Body of a ball screw axis. Datum: screw axis, y up; the bed is at y = -35.

- End blocks: 1,220 mm apart, covering the section from 0.5 mm over the bed; M6 screws reach in 16 mm at x ±63.5, y 23.5 and -27.5; 6 mm dowels 10 deep at ±63.5, -16.
- Bed clamps: body 145 wide, lips 4.3 deep, bearing 6 over the bed.
- Two rails at x ±44: foot 20 wide at y -13; 20 M5 each, 60 apart about mid-length, reaching 8 below the foot. One rail locates, the other must float.
- Moving carriages: 136 wide, y -10.5 to 17.5; yoke radius 21; pads 12 wide at x ±44, up to y 30.
- Strips 18 × 1 at x ±44: tops at y 26, returning at -25 to -26.
- Rollers 50 × 13, axes 12 beyond each end.
- Cover top at y 29.
- Grease nipples: y 11.5, 100 either side of mid-length.
- Switches for a 4 mm C-slot, 2.9 wide.
- Load 12 kN down.
- 1,500 a year, lengths to order.

One constant section in many lengths calls for an extrusion, in 6063-T6. The die gives the clamp grooves, strip grooves, return channels and switch slots; only seats, holes and ends are machined.

The carriage room is 138 wide, from y -11.5 to 18.5, so the carriage has 1 mm all round. The trough under the yoke has a radius of 22.5.

The rail seats are milled 1.5 deep, because the rails need truer faces than a die gives. The locating seat is 20.15 wide with its outer flank on the rail's line; the other is 20.6 wide. The M5 threads run 9 mm through to the return channel, so the screws end 1 mm short of the strip's way.

A 0.5 mm relief, 56 wide, makes the base bear under the rails. Gaps 14.5 wide and 14 long at the ends take the rollers, which reach in 13. The switch slot is 4.2 round behind a 3.2 mouth: its ends are covered, so switches enter from the side.

The model, in FreeCAD:

```python
"""Frame."""

import math
import FreeCAD as App
import Part
from FreeCAD import Vector

CARRIAGE_PITCH = 185
AXIS_H = 35  # screw over the base
RAIL_X = 44  # rails, slots, strips and pads
FRAME_L, FRAME_W, FRAME_H, FRAME_R = 1220, 145, 64, 1
BASE, TOP = -AXIS_H, FRAME_H - AXIS_H
SLOT_W = 15
SWITCH_MOUTH = (23.6, 26.8)  # the end blocks shut the slot's ends, so the switches go in through its mouth
SWITCH_SLOT_D, SWITCH_SLOT_X = 4.2, 69.8  # 4 mm C-slot for drop-in reed or Hall switches, 2.9 wide
CLAMP_GROOVE, CLAMP_GROOVE_DEPTH = (-29, -22.5), 4.5  # for size 145 base clamps, screw rows 161 apart
ROOM_X, SHELF, LEDGE, ROOM_R = 69, -11.5, 18.5, 3
TROUGH_R = 22.5
CHANNEL_W, CHANNEL = 22, (-28, -22)  # the strip's way back
VOID_X, VOID_Y, VOID_WALL = (12, 28.5), (-30, -16), 4.5
RELIEF_W, RELIEF_DEPTH = 56, 0.5  # the base bears under the rails only
SEAT, SEAT_PLAY = -13, (0.15, 0.6)  # reference rail, which bears on its seat's outer flank; free rail
ROLLER_GAP_W, ROLLER_GAP_L, ROLLER_GAP_R = 14.5, 14, 5.2
PORT_D = 11
CORNER_X, CORNER_Y, CORNER_THREAD = 63.5, (23.5, -27.5), 19
DOWEL_Y = -16
DOWEL_DEPTH = 10
DOWEL_SEAT_D = 5.98
STRIP_W = 18
STRIP_T = 1
STRIP_PLAY = 0.5
ROLLER_D = 50
STRIP_Y = ROLLER_D / 2
STRIP_GROOVE = (STRIP_Y - STRIP_PLAY, STRIP_Y + STRIP_T + STRIP_PLAY)
RAIL_W = 20
RAIL_PITCH = 60
RAIL_SCREWS = 20
GREASE_Y = 11.5
GREASE_Z = 7.5
PORT_PITCH = CARRIAGE_PITCH + 2 * GREASE_Z
PITCH = {3: 0.5, 4: 0.7, 5: 0.8, 6: 1}
EDGE = 0.4
DRILL_POINT = 140
SIDES = (-1, 1)
CORNER_HOLES = [(s * CORNER_X, y) for s in SIDES for y in CORNER_Y]
DOWEL_HOLES = [(s * CORNER_X, DOWEL_Y) for s in SIDES]
RAILS = [s * RAIL_X for s in SIDES]
SEAT_X = (SEAT_PLAY[0] / 2 - RAIL_X, RAIL_X)


def long_edges(shape):
    """The edges that run the whole length of the frame."""
    return [e for e in shape.Edges if abs(e.Length - FRAME_L) < 1e-3]


def band(xs, ys, radius=0):
    """A bar as long as the frame, between two x and two y."""
    bar = Part.makeBox(xs[1] - xs[0], ys[1] - ys[0], FRAME_L, Vector(xs[0], ys[0], -FRAME_L / 2))
    return bar.makeFillet(radius, long_edges(bar)) if radius else bar


def rod(radius, x=0, y=0):
    """A round bar as long as the frame."""
    return Part.makeCylinder(radius, FRAME_L, Vector(x, y, -FRAME_L / 2))


def both_sides(shape):
    return shape, shape.mirror(Vector(0, 0, 0), Vector(1, 0, 0))


def about(width, middle=0):
    return middle - width / 2, middle + width / 2


def sink(d, depth):
    return Part.makeCylinder(d / 2, depth, Vector(0, 0, -depth))


def drill(d, depth, point=DRILL_POINT):
    tip = d / 2 / math.tan(math.radians(point / 2))
    return sink(d, depth).fuse(Part.makeCone(0, d / 2, tip, Vector(0, 0, -depth - tip)))


def lead_in(d, size=EDGE):
    return Part.makeCone(d / 2, d / 2 + size, size, Vector(0, 0, -size))


def tap(d, depth):
    return sink(d, depth).fuse(drill(d - PITCH[d], depth + 3 * PITCH[d]))


def frame_section():
    """The extrusion, before the rail seats are milled."""
    section = band(about(FRAME_W), (BASE, TOP), FRAME_R)
    cuts = [
        band(about(2 * ROOM_X), (SHELF, LEDGE), ROOM_R),
        band(about(2 * RAIL_X + SLOT_W), (0, TOP)),
        rod(TROUGH_R),
    ]
    cuts += both_sides(band(about(2 * CLAMP_GROOVE_DEPTH, FRAME_W / 2), CLAMP_GROOVE))
    cuts += both_sides(band((SWITCH_SLOT_X, FRAME_W), SWITCH_MOUTH))
    cuts += both_sides(rod(SWITCH_SLOT_D / 2, SWITCH_SLOT_X, sum(SWITCH_MOUTH) / 2))
    for cut in cuts:
        section = section.cut(cut)
    section = section.removeSplitter()

    section = section.makeFillet(0.5, [
        e for e in long_edges(section)
        if round(e.CenterOfMass.y, 2) in CLAMP_GROOVE or abs(e.CenterOfMass.x) < RAIL_X + SLOT_W
    ])
    section = section.makeFillet(EDGE, [
        e for e in long_edges(section) if round(e.CenterOfMass.y, 2) in SWITCH_MOUTH
    ])

    for x in RAILS:
        section = section.cut(band(about(STRIP_W + 2 * STRIP_PLAY, x), STRIP_GROOVE, EDGE))
        section = section.cut(band(about(CHANNEL_W, x), CHANNEL, 2))
    section = section.cut(band(about(RELIEF_W), (BASE, BASE + RELIEF_DEPTH)))

    void = band(VOID_X, VOID_Y).cut(rod(TROUGH_R + VOID_WALL))
    void = void.makeFillet(2, long_edges(void))
    for cut in both_sides(void):
        section = section.cut(cut)
    return section


frame = frame_section()
for x, play in zip(SEAT_X, SEAT_PLAY):
    frame = frame.cut(band(about(RAIL_W + play, x), (SEAT, SHELF)))

screw_z = [(i - (RAIL_SCREWS - 1) / 2) * RAIL_PITCH for i in range(RAIL_SCREWS)]
frame = frame.cut([
    Part.makeCylinder(5 / 2, SEAT - CHANNEL[1], Vector(x, SEAT, z), Vector(0, -1, 0))
    for x in RAILS for z in screw_z
])

# room for the rollers
for x in RAILS:
    for z in about(FRAME_L):
        gap = Part.makeBox(
            ROLLER_GAP_W, SEAT - CHANNEL[1], 2 * ROLLER_GAP_L,
            Vector(x - ROLLER_GAP_W / 2, CHANNEL[1], z - ROLLER_GAP_L),
        )
        upright = [e for e in gap.Edges if e.BoundBox.YLength > 1]
        frame = frame.cut(gap.makeFillet(ROLLER_GAP_R, upright))

for s in SIDES:
    for z in about(PORT_PITCH):
        frame = frame.cut(Part.makeCylinder(
            PORT_D / 2, FRAME_W / 2 - ROOM_X + ROOM_R,
            Vector(s * FRAME_W / 2, GREASE_Y, z), Vector(-s, 0, 0),
        ))

corner_hole = tap(6, CORNER_THREAD)
dowel_hole = drill(DOWEL_SEAT_D, DOWEL_DEPTH + 1).fuse(lead_in(DOWEL_SEAT_D))
holes = [corner_hole.translated(Vector(x, y, 0)) for x, y in CORNER_HOLES]
holes += [dowel_hole.translated(Vector(x, y, 0)) for x, y in DOWEL_HOLES]
for end in (
    App.Placement(Vector(0, 0, FRAME_L / 2), App.Rotation()),
    App.Placement(Vector(0, 0, -FRAME_L / 2), App.Rotation(Vector(0, 1, 0), 180)),
):
    frame = frame.cut([hole.transformed(end.toMatrix()) for hole in holes])

result = frame.removeSplitter()
Part.show(result)
```
